- Outer body of a robotic mower. It floats over the chassis, and its movement reports a bump.
- Datum: ground under the blade axis; x to the tail, z up; mm.
- Hangs on four balls at (-80, ±84, 190) and (183, ±86, 208), each in a 15 mm socket that reaches 9.8 above the ball's centre. The socket's lower half must be free to open.
- Floats 7.5 lengthwise and 8 sideways. Sideways it must land on the chassis hump (y ±61.7 at z 196, top 206) before it touches a tyre.
- A top cover has eight 6 mm bosses at (-221, ±64), (-112, ±118.5), (15, ±138) and (192.5, ±120.7).
- The console on the hump is worked through an opening in the roof, from x -37 to 211, y ±37 ahead of x 52 and ±61 behind it. Its frame lies on the cover, and four 2.9 mm screws at (22, ±43) and (100, ±65.5) hold it to the shell.
- Dock prongs enter the nose at y ±15, z 118.
- A 19 x 5 bump magnet sits at (-160, 0), its underside at z 156.
- Sun and rain; 20,000 a year.

ASA keeps its colour and toughness in the sun, and at 20,000 a year a large injection mould pays. The wall is 3.5 mm, and the rim ends 50 mm above the ground.

What carries the shell and ends its sideways float hangs from the roof. Four bosses take the ball sockets and end at the ball's middle, which leaves the lower halves free. Six T-shaped ribs stand 8.3 mm from the hump, with faces 16 mm wide, and end the sideways and slanting float there. Another boss holds the magnet.

Eight towers receive the cover. They lie up to 413 mm apart lengthwise, and two large mouldings never shrink quite alike, so their bores are 6.8 mm for the 6 mm bosses.

The nose has a recess with a window, 52 x 24 mm, so the prongs still pass when the shell is off centre. Edges where the mould's halves shut on each other lean 3.5 degrees, so that they close without scraping.

CAD program (build123d, mm):

```python
"""Shell."""

import math
from functools import cache
from build123d import *

SIDES = (1, -1)
WALL = 3.5
DRAFT, PIN_DRAFT, SHUT_OFF = 1, 0.55, 3.5  # the last on edges where the halves of a mould shut on each other
GATE_PAD = 8
CORNER_R = WALL / 2
RIB_R = 1
PILOT = {2.9: 2.3, 3.5: 2.8, 3.9: 3.1}  # thread-forming screws in plastic
AXLE_X = 119
NOTCH_Z = 138
DECK_Z = 152
HUMP_HALF = [(-63, 63, 60), (212, 63, 20)]
RIM_Z, ROOF_Z = 50, 227  # heights
STATIONS = [
    ((-241.6, 0), (6, 153), (-206, 0, 169), (-150, 0, 211), (-55, 0)),
    ((-238, 48), (6, 153), (-203, 42, 169), (-148, 32, 211), (-55, 22)),
    ((-228.5, 90), (7, 153), (-194, 76, 168), (-141, 58, 211), (-53, 42)),
    ((-210.5, 125), (8, 155), (-179, 101, 168), (-129, 78, 211), (-47, 57)),
    ((-184, 146.5), (8.5, 159), (-158, 114, 170), (-112, 91, 212), (-36, 68)),
    ((-150, 157.5), (10, 165), (-130, 122, 175), (-90, 101, 214), (-21, 75)),
    ((-105, 163.5), (12, 176), (-92, 131, 185), (-61, 112, 217), (-2, 79)),
    ((-55, 169), (10, 191), (-46, 141, 199), (-25, 122, 221), (21, 81)),
    ((0, 173.7), (6.5, 207), (5, 150, 213), (18, 131, 224), (48, 82)),
    ((55, 173.9), (5.5, 218), (57, 155, 222), (64, 135, 226), (80, 82)),
    ((115, 173.7), (5.5, 221), (115, 156, 224), (116, 136, 226), (120, 82)),
    ((168, 173.8), (5.5, 219), (166, 156, 223), (162, 136, 226), (158, 82)),
    ((204, 174), (5.5, 213), (200, 155, 221), (192, 135, 226), (184, 81)),
    ((226.5, 173.6), (5.5, 208), (216, 153, 219), (206, 133, 225), (199, 79)),
    ((237.5, 162), (6, 206), (225, 146, 218), (214, 127, 225), (208, 75)),
    ((246, 141), (6, 206), (231, 130, 218), (220, 114, 225), (213, 67)),
    ((251, 106), (5.5, 207), (236, 99, 220), (225, 87, 226), (216, 52)),
    ((253.3, 55), (5, 208), (239, 52, 221), (228, 46, 226), (217, 27)),
    ((253.8, 0), (5, 208), (240, 0, 221), (229, 0, 226), (217, 0))]
COVER_IN = -0.4
ARCH_R = 110
ARCH_Z = 96
FENDER_X = 19
SHELL_END = FENDER_X + 12  # of the flanks, at the roof
SHELL_HALF = [(-300, 200, 0), (SHELL_END, 200, 0), (SHELL_END, 133, 5), (213, 133, 3), (226, 103, 20)]
WINDOW_HALF = [(-37, 37, 30), (52, 37, 3), (52, 61, 6), (211, 61, 8)]  # for the console
TOWERS = [(x, s * y, z) for x, y, z in ((-221, 64, 136.5), (-112, 118.5, 169.5), (15, 138, 201.5), (192.5, 120.7, 207.5)) for s in SIDES]  # cover screws
TOWER_D, TOWER_BORE, TOWER_SEAT, TOWER_WEB = 9.6, 6.8, 2.6, 2
TOWER_CLEAR = 3.6
SHELL_RIBS = [((-240, 64), (-224.6, 64), 139), ((-240, 39), (-229, 39), 100), ((-241, 2), (-230, 2), 82), ((-112, 166), (-112, 122), 172), ((-112.1, 166), (-112.1, 147), 90),
              ((-9, 175), (-9, 118), 196), ((-9.1, 175), (-9.1, 163), 110), ((15, 134.5), (15, 112), 208), ((189, 120.7), (85, 120.7), 213), ((211, 131), (222.5, 104), 211)]  # from, to, lower edge; straight ribs
FLOAT_STOP, FLOAT_STOP_Z = (16, 28, 2), 196  # face, length, thickness and lower edge of the ribs that end the float
FLOAT_STOP_X, FLOAT_STOP_Y, FLOAT_STOP_ANGLE = (0, 160), 70, 135  # two beside each flank of the hump, one aslant before it
PORT_X, PORT_Y, SILL_Z, PORT_Z = -231, 33, 98, (104, 128)  # recess and window for the dock's prongs
BUMP_MAGNET, MAGNET_Z, MAGNET_BOSS, SPRUE = (-160, 0), 156, 23, (-45, 0)
POSTS = [(-80, -84, NOTCH_Z), (183, 86, DECK_Z + 4), (183, -86, DECK_Z + 4), (-80, 84, NOTCH_Z)]
POST_BALL = 52
SOCKET_D = 15
SOCKET_TOP = 9.8
FRAME_SCREWS = [(x, s * y) for x, y in ((22, 43), (100, 65.5)) for s in SIDES]


def slope(degrees):
    return math.tan(math.radians(degrees))


def whole(half):
    """Both halves of an outline that is symmetric about y = 0."""
    return [*half, *((x, -y, r) for x, y, r in reversed(half) if y)]


def on_side(corners, side):
    return [(x, side * y, *rest) for x, y, *rest in corners]


def rect(x0, x1, y0, y1, r=0):
    return [(x0, y0, r), (x1, y0, r), (x1, y1, r), (x0, y1, r)]


def strip(a, b, width):
    """A narrow rectangle from a to b."""
    across = (Vector(*b) - Vector(*a)).normalized().cross(Vector(0, 0, width / 2))
    return [(p[0] + s * across.X, p[1] + s * across.Y, 0) for p, s in ((a, 1), (b, 1), (b, -1), (a, -1))]


def outline(corners, z=0, grow=0):
    """A closed wire through corners (x, y) or (x, y, radius), moved outward by grow."""
    if sum(a[0] * b[1] - a[1] * b[0] for a, b in zip(corners, [*corners[1:], corners[0]])) < 0:
        corners = corners[::-1]
    points, up, bends = [Vector(c[0], c[1], z) for c in corners], Vector(0, 0, 1), []
    for k, corner in enumerate(corners):
        come, go = (points[k] - points[k - 1]).normalized(), (points[(k + 1) % len(points)] - points[k]).normalized()
        turn = math.atan2(come.cross(go).Z, come.dot(go))
        out = (come + go).normalized().cross(up)
        tip = points[k] + out * (grow / math.cos(turn / 2))
        r = max(corner[2] + math.copysign(1, turn) * grow, 0.2) if corner[2:] and corner[2] else 0
        run = r * abs(math.tan(turn / 2))
        bends.append((tip - come * run, tip - out * math.copysign(r / math.cos(turn / 2) - r, turn), tip + go * run) if r else (tip,))
    edges = []
    for bend, following in zip(bends, [*bends[1:], bends[0]]):
        if len(bend) == 3:
            edges.append(Edge.make_three_point_arc(*bend))
        if (following[0] - bend[-1]).length > 1e-6:
            edges.append(Edge.make_line(bend[-1], following[0]))
    return Wire(edges)


def sketch(corners, z=0, grow=0):
    return Face(outline(corners, z, grow))


def prism(corners, z0, z1, grow=0, draft=DRAFT):
    """An outline drawn from z0 to z1, narrowing by the draft."""
    if not draft:
        return Solid.extrude(sketch(corners, z0, grow), (0, 0, z1 - z0))
    return Solid.make_loft([outline(corners, z0, grow), outline(corners, z1, grow - abs(z1 - z0) * slope(draft))], ruled=True)


def peg(spot, d, z0, z1, draft=DRAFT):
    """A round boss or hole, d across at z0, narrowing toward z1."""
    plane, high = Plane((spot[0], spot[1], z0), x_dir=(1, 0, 0), z_dir=(0, 0, z1 - z0)), abs(z1 - z0)
    return Solid.make_cone(d / 2, d / 2 - high * slope(draft), high, plane) if draft else Solid.make_cylinder(d / 2, high, plane)


def bore(spot, d, z0, z1):
    return peg(spot, d, z0, z1, 0)


def cut(solids):
    add(solids, mode=Mode.SUBTRACT)


def keep(solid):
    add(solid, mode=Mode.INTERSECT)


def edges_at(part, z):
    return [e for e in part.edges() if all(abs(e.position_at(t).Z - z) < 1e-4 for t in (0, 0.5, 1))]


def dished(pocket, z, r):
    """A pocket whose floor at z has round corners."""
    return pocket.fillet(r, edges_at(pocket, z))


def meridian(station):
    """The control points from the rim up to the flat top: a line, three rounded knuckles, a line."""
    rim, (inward, high), shoulder, brow, top = station
    foot, b, c, end = Vector(*rim, RIM_Z), Vector(shoulder), Vector(brow), Vector(*top, ROOF_Z)
    a = Vector(*rim, high) + (Vector(b.X, b.Y) - Vector(rim)).normalized() * inward
    return [foot, a + (foot - a).normalized() * 16, a, (a + b) / 2, b, (b + c) / 2, c, (c + end) / 2, end]


def bearing_of(rows, i, j):
    """The way round the shell at a control point, and the lengths of the steps before and after it."""
    before, after = rows[i][j] - rows[i - 1][j], rows[(i + 1) % len(rows)][j] - rows[i][j]
    return (before.normalized() * after.length + after.normalized() * before.length).normalized(), before.length, after.length


@cache
def net(depth):
    """All meridians round the shell, so deep under its outer face."""
    half = [meridian(s) for s in STATIONS]
    rows, sunk = [*half, *([Vector(p.X, -p.Y, p.Z) for p in row] for row in half[-2:0:-1])], []
    for i, row in enumerate(rows):
        legs = [bearing_of(rows, i, j)[0].cross(row[k + 1] - row[k]).normalized() for j, k in ((0, 0), (1, 0), (3, 2), (5, 4), (7, 6))]
        mitres = [(a + b) / (1 + a.dot(b)) for a, b in zip(legs[1:], legs[2:])]
        ways = [Vector(legs[0].X, legs[0].Y), legs[1], mitres[0], legs[2], mitres[1], legs[3], mitres[2], legs[4], Vector(legs[4].X, legs[4].Y, -1)]
        sunk.append([p + way * depth for p, way in zip(row, ways)])
    return sunk


@cache
def skin(depth):
    """The solid within the shell's outer face, or within a face so deep under it."""
    rows, faces = net(depth), []
    for i, row in enumerate(rows):
        k = (i + 1) % len(rows)
        leave = [p + (w := bearing_of(rows, i, j))[0] * (w[2] / 3) for j, p in enumerate(row)]
        reach = [p - (w := bearing_of(rows, k, j))[0] * (w[1] / 3) for j, p in enumerate(rows[k])]
        faces += [Face.make_bezier_surface([r[a:b + 1] for r in (row, leave, reach, rows[k])]) for a, b in ((0, 1), (1, 3), (3, 5), (5, 7), (7, 8))]
    rims = [Face(Wire([e for f in faces for e in edges_at(f, z)])) for z in (RIM_Z, ROOF_Z - depth)]
    return Solid(Shell(faces + rims))


def arch():
    return along_y(AXLE_X, ARCH_Z, 2 * ARCH_R, -200, 200)


def beside(y):
    """Everything further out than y, on both sides."""
    return [prism(on_side(rect(-300, 300, y, 220), s), 20, 250, draft=0) for s in SIDES]


def port(grow):
    """The recess in the nose, or the wall round it."""
    return dished(prism(rect(-260, PORT_X, -PORT_Y, PORT_Y, 3), SILL_Z - grow, 200, grow - 1, draft=-0.6), SILL_Z - grow, CORNER_R + grow)


def port_window():
    return Plane.YZ * prism(rect(7 - PORT_Y, PORT_Y - 7, *PORT_Z, 4), PORT_X - 2, PORT_X + 7)


def tower_holes():
    """Where the cover's bosses enter the shell."""
    return [peg((x, y), TOWER_BORE, z + TOWER_SEAT + TOWER_WEB, 235, draft=-0.5) for x, y, z in TOWERS]


def rib(a, b, z, thick=1.2):
    """A rib that hangs from the roof down to z."""
    return prism(strip(a, b, thick), z, 235, draft=-0.5)


def float_stops():
    """T-shaped ribs under the roof. They land on the hump of the upper chassis before a wheel arch can reach its tyre."""
    (face, length, thick), (nose, flank, r) = FLOAT_STOP, HUMP_HALF[0]
    near = FLOAT_STOP_Y - (flank - r)
    half = [(near, face / 2, 0), (near + thick, face / 2, 0), (near + thick, thick / 2, RIB_R), (near + length, thick / 2, 0)]
    stop = prism(whole(half), FLOAT_STOP_Z, 235, draft=-0.5)
    return [Pos(x, s * (flank - r)) * Rot(0, 0, s * a) * stop for s in SIDES for x, a in ((nose + r, FLOAT_STOP_ANGLE), *((x, 90) for x in FLOAT_STOP_X))]


def along_y(x, z, d, y0, y1):
    return Plane.XZ * bore((x, z), d, -y0, -y1)


balls = [((x, y), z + POST_BALL) for x, y, z in POSTS]
with BuildPart() as inside:
    add([peg((x, y), TOWER_D, z, 235, draft=-0.5) for x, y, z in TOWERS])
    add([peg(spot, SOCKET_D + 4, z, 235, draft=-0.6) for spot, z in balls])  # these end at the ball's middle, so that the socket's fingers can open
    add(peg(BUMP_MAGNET, MAGNET_BOSS, MAGNET_Z, 235, draft=-0.6))
    add([peg(spot, 6.4, ROOF_Z - 10, 235, draft=-1) for spot in FRAME_SCREWS])
    add([rib(*on_side(ends, s), z) for s in SIDES for *ends, z in SHELL_RIBS])
    add(float_stops())
    cut([peg(spot, SOCKET_D + 0.2, z, 235, PIN_DRAFT) for spot, z in balls])
    add([peg(spot, 6.6, z + SOCKET_TOP, 235, draft=-0.6) for spot, z in balls])
    cut([bore(BUMP_MAGNET, 19.2, MAGNET_Z, MAGNET_Z + 5), peg(BUMP_MAGNET, 18, MAGNET_Z + 5, 235, 0.6)])
with BuildPart() as hollow:
    add(skin(WALL))
    cut(port(WALL))
    fillet([e for e in edges_at(hollow.part, SILL_Z - WALL) if e.geom_type != GeomType.LINE], CORNER_R)
    cut(inside.part)
    curves = hollow.edges().filter_by(GeomType.BSPLINE)
    fillet([e for e in curves if all(abs(math.dist(tuple(e @ t)[:2], BUMP_MAGNET) - MAGNET_BOSS / 2) < 1 for t in (0, 0.5, 1))], CORNER_R)
with BuildPart() as shell:
    add(skin(0))
    add([peg(spot, 9, ROOF_Z, ROOF_Z - COVER_IN) for spot in FRAME_SCREWS] + [peg(SPRUE, GATE_PAD, ROOF_Z, ROOF_Z - COVER_IN)])
    cut(hollow.part)
    keep(prism(whole(SHELL_HALF), ROOF_Z + 1, 40, draft=SHUT_OFF))
    cut([arch() & side for side in beside(135)])
    cut([port(0), port_window(), prism(whole(WINDOW_HALF), 215, 235, 0.6)])
    cut(tower_holes())
    cut([solid for x, y, z in TOWERS for solid in (peg((x, y), 6.4, z, z + TOWER_SEAT), bore((x, y), TOWER_CLEAR, z, z + 6))])
    cut([bore(spot, PILOT[2.9], ROOF_Z - 8.5, 235) for spot in FRAME_SCREWS])
    cut([bore(spot, PILOT[2.9], z + SOCKET_TOP, min(z + SOCKET_TOP + 14, ROOF_Z - 1.2)) for spot, z in balls])

result = shell.part
```
